The deck of a transfer cart overhangs its main beams. This bracket props the overhang and the channel along its edge.

Datum: the beam's outer face and the deck's underside.
- The beam's web is 193 mm deep and takes the bracket's inner edge.
- The edge channel's flanges end 110 mm out from the web; the channel is 70 mm deep and its flanges are 5 mm thick. The deck's edge lies above the channel's back, 147 mm out from the web.
- An 8 mm cable passes through at 65 mm out and 34 mm down, in a push-in grommet made for a 30 mm hole.
- A fixture of 2,000 kg that rocks on two of its four feet can put 10 kN on the deck's edge, right at the bracket.

It is joined to deck, web and channel for good, and sits indoors behind a panel. The yearly need is 200 pieces.

The load is a push down 37 mm beyond the far end of a short arm, so the bracket is a tapered plate: 193 mm deep at the web, 70 mm at the channel. The full depth is kept for the first 20 mm, then the lower edge slopes up.

At the web, 10 kN x 147 mm on a 12 x 193 mm section is 20 MPa. The cable's 30 mm hole makes a weaker place: there the arm is 82 mm, the plate 131 mm deep, and the stress about 35 MPa. The weakest is the plate's end, which meets only the tips of the channel's flanges: 10 kN x 37 mm, over the 65 mm between the flanges, pushes with 5.7 kN on 12 x 5 mm, which is about 95 MPa. S235 yields at 235 MPa, so plate of 12 mm still has plenty in hand.

It is laser-cut, hole included, so nothing is left to do before welding. All edges that meet other steel are straight, which lets it stand square against deck and web without a fixture of its own. It is painted with the frame.

CAD program (build123d, mm):

```python
"""Outrigger."""

from build123d import *

WIDTH = 1500
HEIGHT = 470
DECK_T = 12
BAND = (70, 40, 5)  # channel: height, flange, wall
UNDER_DECK = HEIGHT - DECK_T
BEAM_X = 500
BEAM_W = 200
BEAM_Z = 245
WEB_T = 12
FLANGE_T = 20
WEB_H = UNDER_DECK - BEAM_Z - FLANGE_T
BEAM_OUT = BEAM_X + BEAM_W / 2
HARNESS_X, HARNESS_Z, HARNESS_HOLE = 665, 424, 30
Z = Vector(0, 0, 1)


def outline(points, plane=Plane.XZ):
    """A closed outline; here x counts outward from the beam's web and y upward from the deck's underside."""
    with BuildSketch(plane) as sketch:
        with BuildLine():
            Polyline(*points, close=True)
        make_face()
    return sketch.sketch


edge = [(0, -WEB_H), (20, -WEB_H)]
thickness = WEB_T
eye = None
way = (HARNESS_X - BEAM_OUT, HARNESS_Z - UNDER_DECK)

reach = WIDTH / 2 - BAND[1] - BEAM_OUT
with BuildPart() as part:
    extrude(outline([(0, 0), *edge, (reach, -BAND[0]), (reach, 0)], Plane.XY), thickness, dir=Z)
    with Locations(way):
        Hole(HARNESS_HOLE / 2)
    if eye:
        with Locations(eye):
            Hole(20)

result = part.part
```
